Design the soft gripping part of a vacuum food gripper. Air drawn from above must close it on items 20 to 50 mm across, up to 250 g at 70 kPa; venting reopens it.

Heights are from the top of the fitting's flange, up positive. The flange is 34.4 mm across and 1 mm thick, over a cone that starts at 26 mm diameter, at −3.9. Above it is a 29.4 mm round seat. A cover clamps down to +2.6; its hollow cone widens from 35.6 mm there to 44 mm at −1.0, where its rim should seal on this part. The part is pushed on from below by hand and must seal, yet turn when unclamped.

Stay inside an 85 mm circle and above −74. Conditions: food contact, −10 °C to 80 °C wash, a million picks. Torn scraps must trip a metal detector. Volume is 3,000 a year.

Three fingers centre a round item and need only 2.45 / (3 × 0.5) = 1.6 N each at a friction of 0.5. I injection-mould them with their vacuum cup in one piece, in metal-detectable food silicone of 70 Shore A; no joint between cup and fingers can leak or trap food.

The cup's 2 mm floor is a dome. Vacuum lifts it, and three 2 mm webs pull the fingers in. Webs and roots are blended by 0.8 to 0.9 mm, because they flex at every pick.

The lip is 3.2 mm thick, so the clamp squeezes it by 19%. Its 28.5 mm mouth stretches by 21% over the flange and sits 3% tight on the seat.

Pads narrow toward the tip so that all three can meet, and carry seven ribs. A tapered blind hole in each shank thins the rubber for a faster cure and opens only into the cavity, away from food.

The part in build123d (millimetres):

```python
"""Body, as moulded, drawn about the centre line with z measured up from the fingertips.

The brief's zero, the top of the flange, lies at z = 61.7: the flange lifts the lip's underside there from 60.6.
"""

import functools
import math
from build123d import *

FLOOR_Z = 42.2  # lowest point of the domed floor
DOME_R = 35
DOME_D = 41  # where the dome runs into the cone under the collar
FLOOR_T = 2
COLLAR_D, COLLAR_Z = 48, 53
COLLAR_TOP_D, COLLAR_TOP_Z = 45.6, 60.5
RIM_D, RIM_Z = 33, 63.8  # under the cover, as moulded
MOUTH_D, LIP_R = 28.5, 1.4
LIP_D, LIP_T = 32.2, 3.2  # the retaining lip
LIP_Z = RIM_Z - LIP_T
CAVITY_D = 42  # the mouth stretches by 47 % to leave the mould's core
CAVITY_TOP_D, CAVITY_TOP_Z = 41, 58.8
FINGERS = 3
ROOT_IN, ROOT_MID, ROOT_OUT = (14.3, 46.1), (19, 49.2), (20.2, 49.7)
ELBOW = (30.5, 44.5)
KNEE = (36, 23.5)
STEP_TOP, STEP_FOOT = (34.3, 6.8), (33.6, 5.7)
TIP_OUT, TIP_IN = (32.8, 0), (31.3, 0)
KNEE_IN, KNEE_IN_R = (28.8, 23.7), 4
OUTLINE_X = 30
SIDE_LEAN = 22  # the sides close in toward the centre line
TIP_SIDE = (1.9, 0)
BARB, BARB_R = (10.9, 16.7), 2
NECK, NECK_R = (5.7, 20.2), 2
SHANK_TOP = (12.2, 51)
BACK_W_ELBOW, BACK_W_KNEE = 10.6, 7.2  # the curved back between the two facets
FACET_ANGLE = 37
PAD_BEVEL = ((33, 3, 0), (33.1, 11.5, 16), (34.8, 6.8, 13))  # three points of the bevel along the pad's edge
PLATE, PLATE_T = ((15, 12.8), (26, 9.9)), 1.7  # edge of the shoulder plate in plan; it spreads the load along the collar
WEB_T, WEB_Z, WEB_BEND_X, WEB_BEND_R = 2, 41.7, 10.2, 8
WEB_FOOT = (30, 23.2)  # inside the finger: the web runs out just above the knee
WEB_R, WEB_HUB_R = 0.8, 3  # its free edge and its blend into floor and finger; the blend where the three meet
RIBS, RIB_PITCH, RIB_Z, RIB_INSET = 7, 2.25, 0.6, 0.2
RIB_TIP, RIB_TOP = (0.4, 1), (1.3, 1.6)  # height and width of the first rib and the last
EDGE_R, ROOT_R = 0.4, 0.9
CORE_W, CORE_T, CORE_R = 10.6, 3.6, 1.3  # its section where it starts; the sides lean like the shank's
CORE_WALL = 2  # from there to the shank's inner face
CORE_START, CORE_END = -3, 23.5  # along that face from its root; the knee stays solid
CORE_DRAFT, CORE_TIP_R, CORE_MOUTH_R = 0.75, 0.8, 0.5


def dome_z(r, inset=0):
    """Height of the floor at radius r, inset from its outer face."""
    return FLOOR_Z + DOME_R - math.sqrt((DOME_R - inset) ** 2 - r**2)


def on_line(a, b, z):
    """The point at height z of the line through a and b."""
    return (a[0] + (b[0] - a[0]) * (z - a[1]) / (b[1] - a[1]), z)


def corner(sketch, point):
    """The vertex of a sketch that lies nearest to a point."""
    return sketch.vertices().sort_by_distance((*point, 0))[0]


def on_back(section_point, width):
    """The point of a finger's curved back at the edge of a strip of that width."""
    r, z = section_point
    return Vector(math.sqrt(r**2 - (width / 2) ** 2), width / 2, z)


@functools.cache
def cup():
    """Collar, retaining lip and domed floor."""
    dome_edge = (DOME_D / 2, dome_z(DOME_D / 2))
    cavity_foot = (CAVITY_D / 2, dome_z(CAVITY_D / 2, FLOOR_T))
    corners = {
        dome_edge: 6,
        (COLLAR_D / 2, COLLAR_Z): 2.5,
        (COLLAR_TOP_D / 2, COLLAR_TOP_Z): 1.5,
        (RIM_D / 2, RIM_Z): 1,
        (MOUTH_D / 2, RIM_Z): LIP_R,
        (MOUTH_D / 2, LIP_Z): LIP_R,
        (LIP_D / 2, LIP_Z): 1,
        (CAVITY_TOP_D / 2, CAVITY_TOP_Z): 2,
        cavity_foot: 3,
    }
    with BuildPart() as part:
        with BuildSketch(Plane.XZ) as section:
            with BuildLine():
                RadiusArc((0, FLOOR_Z), dome_edge, -DOME_R)
                Polyline(*corners)
                RadiusArc(cavity_foot, (0, FLOOR_Z + FLOOR_T), DOME_R - FLOOR_T)
                Line((0, FLOOR_Z + FLOOR_T), (0, FLOOR_Z))
            make_face()
            for point, radius in corners.items():
                fillet(corner(section, point), radius)
        revolve(axis=Axis.Z)
    return part.part


SECTOR = Plane.XZ.rotated((0, 0, -45))  # a finger is cut from a quarter of a ring
LEAN = Vector(1, math.tan(math.radians(SIDE_LEAN)), 0)


@functools.cache
def flank():
    """All that lies beside a finger, on its +y side."""
    with BuildPart() as plate:
        with BuildSketch(SECTOR):
            under = [on_line(ROOT_OUT, ELBOW, z) for z in (COLLAR_Z, WEB_Z)]
            Polygon(*[(r, z - PLATE_T) for r, z in under], (under[1][0], COLLAR_Z), align=None)
        revolve(axis=Axis.Z, revolution_arc=90)
        with BuildSketch():
            Polygon(*[(x, -y) for x, y in PLATE], *PLATE[::-1], align=None)
        extrude(amount=RIM_Z, mode=Mode.INTERSECT)
    with BuildPart() as part:
        with BuildSketch(Plane(LEAN * 10 + (OUTLINE_X, 0, 0), x_dir=(0, 1, 0), z_dir=(1, 0, 0))) as outline:
            start = on_line(TIP_SIDE, BARB, -1)
            Polygon(start, (40, start[1]), (40, SHANK_TOP[1]), SHANK_TOP, NECK, BARB, align=None)
            fillet(corner(outline, BARB), BARB_R)
            fillet(corner(outline, NECK), NECK_R)
        extrude(amount=35, dir=-LEAN)
        add(plate.part, mode=Mode.SUBTRACT)
    return part.part


@functools.cache
def facet():
    """The cut that runs down the back of the shank and ends on the pad's shoulder."""
    low, high = on_back(KNEE, BACK_W_KNEE), on_back(ELBOW, BACK_W_ELBOW)
    neck, barb = Vector(OUTLINE_X, *NECK), Vector(OUTLINE_X, *BARB)
    with BuildPart() as part:
        with BuildSketch(Plane(low - (high - low) / 2).rotated((0, 0, FACET_ANGLE))):
            Rectangle(8, 20, align=(Align.MIN, Align.CENTER))
        extrude(amount=2 * (high - low).length, dir=high - low)
        split(bisect_by=Plane(neck, z_dir=LEAN.cross(barb - neck)))
    return part.part


@functools.cache
def pad_bevel():
    """The shallow cut along the lower edge of the pad's back."""
    a, b, c = map(Vector, PAD_BEVEL)
    with BuildPart() as part:
        with BuildSketch(Plane(b, x_dir=b - a, z_dir=(b - a).cross(c - a))):
            Rectangle(44, 12)
        extrude(amount=3)
    return part.part


def both_sides(cut):
    """A cut and its mirror image, one for each side of a finger."""
    return [cut, cut.mirror(Plane.XZ)]


def all_round(shape):
    """One copy for each finger."""
    return [shape.rotate(Axis.Z, 360 / FINGERS * k, transform=True) for k in range(FINGERS)]


def ridges(part):
    """The outside edges of a part at which its faces meet at over 25 degrees, from the top down."""
    normals = {}
    for face in part.faces():
        for edge in face.edges():
            normals.setdefault(edge, []).append(face.normal_at(edge @ 0.5))
    found = ShapeList()
    for edge in part.edges():
        a, b = normals[edge][0], normals[edge][-1]
        if a.get_angle(b) > 25 and not part.is_inside(edge @ 0.5 + (a - b).normalized() * 0.05):
            found.append(edge)
    return found.sort_by(Axis.Z, reverse=True)


@functools.cache
def finger():
    """One finger along +x: shoulder plate, shank, arrowhead pad and ribs."""
    with BuildPart() as part:
        with BuildSketch(SECTOR) as section:
            Polygon(ROOT_OUT, ROOT_MID, ROOT_IN, KNEE_IN, TIP_IN, TIP_OUT, STEP_FOOT, STEP_TOP, KNEE, ELBOW, align=None)
            fillet(corner(section, KNEE_IN), KNEE_IN_R)
            fillet([corner(section, p) for p in (STEP_FOOT, STEP_TOP)], 1)
        revolve(axis=Axis.Z, revolution_arc=90)
        add(both_sides(flank()), mode=Mode.SUBTRACT)
        add(both_sides(facet()), mode=Mode.SUBTRACT)
        below_root = [e for e in ridges(part.part) if e.bounding_box().min.Z < ROOT_IN[1] - 0.05]
        fillet([e for e in below_root if e.length > 3 * EDGE_R], EDGE_R)
        add(both_sides(pad_bevel()), mode=Mode.SUBTRACT)
        add([rib(k) for k in range(RIBS)])
    return part.part


def rib(k):
    """The k-th rib from the tip: a bead across the pad's hollow face. They grow toward the barbs."""
    r, z = on_line(TIP_IN, KNEE_IN, RIB_Z + k * RIB_PITCH)
    high, wide = (tip + (top - tip) * k / (RIBS - 1) for tip, top in zip(RIB_TIP, RIB_TOP))
    half = on_line(TIP_SIDE, BARB, z)[0]
    half += LEAN.Y * (math.sqrt(r**2 - half**2) - OUTLINE_X) - RIB_INSET
    angle = math.degrees(math.asin(half / r))
    with BuildPart(mode=Mode.PRIVATE) as part:
        with BuildSketch(Plane.XZ.rotated((0, 0, -angle))):
            with Locations((r - high, z)):
                SlotOverall(high + wide, wide, align=(Align.MIN, Align.CENTER))
        revolve(axis=Axis.Z, revolution_arc=2 * angle)
        ends = part.faces().sort_by(Axis.Y)
        fillet(ends[0].edges() + ends[-1].edges(), EDGE_R)
    return part.part


@functools.cache
def webs():
    """Three round-edged ties from the middle of the floor to the fingers, which they pull in when the floor rises."""
    in_floor = [(r, dome_z(r, FLOOR_T / 2)) for r in (ROOT_IN[0] + WEB_T, WEB_BEND_X, WEB_BEND_X / 2, 0)]
    with BuildPart() as web:
        with BuildSketch(Plane.XZ.offset(-WEB_T / 2)) as side:
            Polygon((0, WEB_Z), (WEB_BEND_X, WEB_Z), WEB_FOOT, (ROOT_OUT[0], ROOT_IN[1]), *in_floor, align=None)
            fillet(corner(side, (WEB_BEND_X, WEB_Z)), WEB_BEND_R)
        extrude(amount=WEB_T)
    with BuildPart() as part:
        add(all_round(web.part))
        fillet([e for e in part.edges().filter_by(Axis.Z) if math.hypot(e.center().X, e.center().Y) < WEB_T], WEB_HUB_R)
        fillet(part.faces().filter_by(Plane.XY).sort_by(Axis.Z)[0].edges().filter_by(GeomType.CIRCLE), WEB_R)
    return part.part


@functools.cache
def outer_body():
    """Cup, fingers and webs, each blended in all along its root."""
    shell, fingers, ties = cup(), all_round(finger()), webs()
    with BuildPart() as part:
        add(shell)
        add(fingers)
        fillet(new_edges(shell, *fingers, combined=part.part), ROOT_R)
        bare = part.part
        add(ties)
        fillet(new_edges(bare, ties, combined=part.part), WEB_R)
    return part.part


@functools.cache
def core_hole():
    """The tapered blind hole down the shank of the finger along +x, parallel to its inner face."""
    root, knee = (Vector(r, 0, z) for r, z in (ROOT_IN, KNEE_IN))
    across = Plane(root, x_dir=(0, 1, 0), z_dir=knee - root)
    with BuildPart() as part:
        with BuildSketch(across.offset(CORE_START)) as section:
            with Locations((0, CORE_WALL + CORE_T / 2)):
                Trapezoid(CORE_W, CORE_T, 90 - SIDE_LEAN, rotation=180)
            fillet(section.vertices(), CORE_R)
        extrude(amount=CORE_END - CORE_START, taper=CORE_DRAFT)
        fillet(part.faces().sort_by(Axis(root, across.z_dir))[-1].edges(), CORE_TIP_R)
    return part.part


@functools.cache
def make_body():
    """The one silicone moulding, with its three shanks cored from the cavity."""
    solid, holes = outer_body(), all_round(core_hole())
    with BuildPart() as part:
        add(solid)
        add(holes, mode=Mode.SUBTRACT)
        fillet(new_edges(solid, *holes, combined=part.part), CORE_MOUTH_R)
    return part.part


result = make_body()
```
